A reel of tape must not run on when the pull stops, so its plastic hub is braked by a non-turning steel washer that a spring pushes towards it with 13 N. What is needed is the friction ring between them, fixed to the washer. Take the hub's flat face, 90 mm across, as the datum. Below it, on the axis, a retaining clip 36 mm across lies from 3.1 to 4.6 mm deep, and the washer must not reach it in use. A pin that stops the washer from turning ends 3 mm below the hub; its inner side is 27 mm from the axis. The reel turns slowly and in clean, dry air. Thirty a year.

Smooth, quiet drag at low speed suits felt, which needs no lubricant. The ring is laser-cut from sheet and glued to the washer.

Its bore is 39 mm, which clears the 36 mm clip by 1.5 mm all round. Its outside is 51 mm, which leaves the same 1.5 mm to the pin. The clip and the pin's end can therefore lie beside the felt, within its thickness.

That thickness is 6 mm. The clip's far side is 4.6 mm below the hub, so the felt can wear by 1.4 mm before the washer meets the clip and the brake stops working.

The ring's area is π/4 x (51² - 39²) = 848 mm², so 13 N presses it with only 0.015 MPa, and wear should be slow. Its mean radius of 22.5 mm sets the lever of the drag; the torque itself is to be tested.

The model, in CadQuery:

```python
"""Brake felt. Its face on the washer lies at z = 0, and the hub's flat face, the brief's datum, at z = 6."""

import cadquery as cq

BRAKE_FELT = (51, 6)
FELT_BORE = 39

outside, thickness = BRAKE_FELT

result = (
    cq.Workplane("XY")
    .circle(outside / 2)
    .circle(FELT_BORE / 2)
    .extrude(thickness)
)
```
